- Two of these carry a tubular housing above the deck of an underwater robot; a matching upper half closes each one.
- Datum: the housing's axis.
- Housing: 120 mm outside, anodised aluminium, about 5 kg. It must not slide when the robot is stood on end.
- Deck: 69 mm below, with 6.6 mm holes 88 mm either side.
- Frame plates stand 111 mm either side.
- Upper half: starts 1.5 mm above the axis, with M6 screws 68 mm either side.
- Two high-pressure hoses, 18 mm thick, run along each side, 88 mm out: one 15 mm below the axis, one 20 mm above. They must go in with their end fittings on.
- Sea water.
- 60 a year.

HDPE will not scratch the housing's anodising, does not corrode, and is routed from 20 mm sheet with a plain outline. That suits 60 a year.

The saddle is 221 mm wide, so the frame plates guide it with 0.5 mm to spare on each side. It is 69 mm high and hollowed to the housing's 60 mm radius, which leaves 9 mm beneath. It ends at the axis: the 1.5 mm gap to the upper half lets the screws squeeze the tube, and friction holds its 50 N when it stands on end.

A notch on each side, 24 mm wide and 27 deep, is open at the top. The hoses are laid in from above with their fittings on, and keep 3 mm of room.

The clamp screws enter the 16 mm web between tube and notch, with 23 mm of thread because plastic threads are weak. Two threads in the foot, 18 mm deep, take the deck's screws.

The model, in CadQuery:

```python
"""Pod saddle. The origin is on the housing's axis, which runs along Z. In the robot +Y is up: here UP points along the housing, and FORE away from the deck."""

import cadquery as cq

PLATE_T = 12  # every frame plate
DECK_Z = 100
DECK_T = 6
DECK_TOP = DECK_Z + DECK_T
KEEL_X = 117
HOSE_D = 18
POD_D = 120
POD_Z = 175
SADDLE_T = 20
SADDLE_HOSES = [(88, -15), (88, 20)]
SADDLE_BOLT_X = 68
PITCH = {3: 0.5, 4: 0.7, 5: 0.8, 6: 1, 8: 1.25, 10: 1.5, 12: 1.75, 16: 2}
DRILL_POINT = 0.3  # of a twist drill, in diameters
UP = (0, 0, 1)
FORE = (0, 1, 0)
AFT = (0, -1, 0)
SIDES = (-1, 1)


def tapped(at, along, thread, depth):
    """The cutter of a blind tapped hole: the thread, and the drilled core with its point."""
    pitch = PITCH[thread]
    core = round(thread - pitch, 1)  # the drill's diameter
    drilled = depth + 2 * pitch
    return (
        cq.Workplane(cq.Plane(origin=at, xDir=along, normal=UP))
        .polyline([
            (0, 0),
            (0, thread / 2),
            (depth, thread / 2),
            (depth, core / 2),
            (drilled, core / 2),
            (drilled + DRILL_POINT * core, 0),
        ])
        .close()
        .revolve(360, (0, 0), (1, 0))
    )


POD_R = POD_D / 2
SADDLE_H = POD_Z - DECK_TOP

# One half of the pod's clamp. Four hoses are laid into its slots before it is closed.
(x, low), (_, high) = SADDLE_HOSES
saddle = (
    cq.Workplane("XY")
    .rect(2 * KEEL_X - PLATE_T - 1, SADDLE_H)
    .extrude(SADDLE_T)
    .translate((0, -SADDLE_H / 2, 0))
    .edges("|Z and <Y")
    .fillet(6)
    .cut(cq.Workplane("XY").circle(POD_R).extrude(SADDLE_T))
    .cut(
        cq.Workplane("XY")
        .pushPoints([(s * x, (low + high) / 2) for s in SIDES])
        .slot2D(high - low + HOSE_D + 6, HOSE_D + 6, 90)
        .extrude(SADDLE_T)
    )
)

for s in SIDES:
    saddle = saddle.cut(tapped((s * x, -SADDLE_H, SADDLE_T / 2), FORE, 6, 18))
    saddle = saddle.cut(tapped((s * SADDLE_BOLT_X, 0, SADDLE_T / 2), AFT, 6, 23))

result = saddle
```
